- Duct by which hot spent gas leaves a water-cooled vacuum vessel, level and radial.
- Distances from the vessel's axis: inner wall 780 to 792 mm, jacket 815 to 821. The duct passes both tightly, in holes bored to suit it.
- Outside, a flange with a bore of 150 is joined to it for good. Its socket, 159.5 wide and 8 deep, ends at 992.
- Inside lies a felt tube, 149.5 across, round a graphite liner. Both go in from outside, and the liner is changed each batch.
- Between jacket and flange a water sleeve with a bore of 172 surrounds the duct, and water must flow all round it.
- Worst load: vacuum inside with water at 4.5 bar gauge outside. The gas holds hydrogen, chlorosilane and HCl.
- Needed: 6 a year.

Felt of 149.5 inside and a sleeve of 172 outside leave a ring 11 wide for steel and water together. A pipe of 159 x 4.5 splits it well: its bore of 150 lets the felt slide, and 6.5 stays open for water all round.

The wall has plenty in hand. With vacuum inside and 4.5 bar of water outside it sees 0.55 x 79.5 / 4.5 = 10 MPa. Nor does it buckle: even a long pipe of this size would bear 2 x 190,000 / 0.91 x (4.5 / 159)^3 = 9.5 MPa from outside, 17 times the load.

So the part is a piece of 316L pipe, sawn to 213. As rolled, it can be 1% off in diameter and 10% in wall; its bore may then be only 147.5, and the felt would jam. Where the bore is under 150 it must be turned out to that, and where the outside is over 159 its last 8 mm are turned down to enter the socket. At least 3.7 of wall is left between gas and water, which is still ample.

The steel welds to the wall and flange, and stands the gas as long as it is dry. With damp air the gas and its residues form hydrochloric acid, which pits 316L, and behind this wall lies water. So the vessel must be purged before it is opened, the duct kept dry, and its bore looked over for pits whenever the felt is out.

Both ends are cut square. The outer one meets the floor of the flange's socket. The inner one meets a curved wall: it stands 1 mm proud at top and bottom and lies 3 back at the sides. That is still well within a wall of 12, so the weld can make up the difference and no saddle has to be cut.

The model, in OpenSCAD:

```openscad
// Exhaust port. z = 0 at its inner end, 779 from the vessel's axis; z points outward.

$fn = 180;

PORT_U = 779;
ISO_T = 16;
ISO_SOCKET = 8;
EXHAUST_U = 1000;
EXHAUST_D = 159;
EXHAUST_BORE = 150;
EXHAUST_L = EXHAUST_U - ISO_T + ISO_SOCKET - PORT_U;
eps = 0.01;

difference() {
    cylinder(d = EXHAUST_D, h = EXHAUST_L);
    translate([0, 0, -eps])
        cylinder(d = EXHAUST_BORE, h = EXHAUST_L + 2 * eps);
}
```
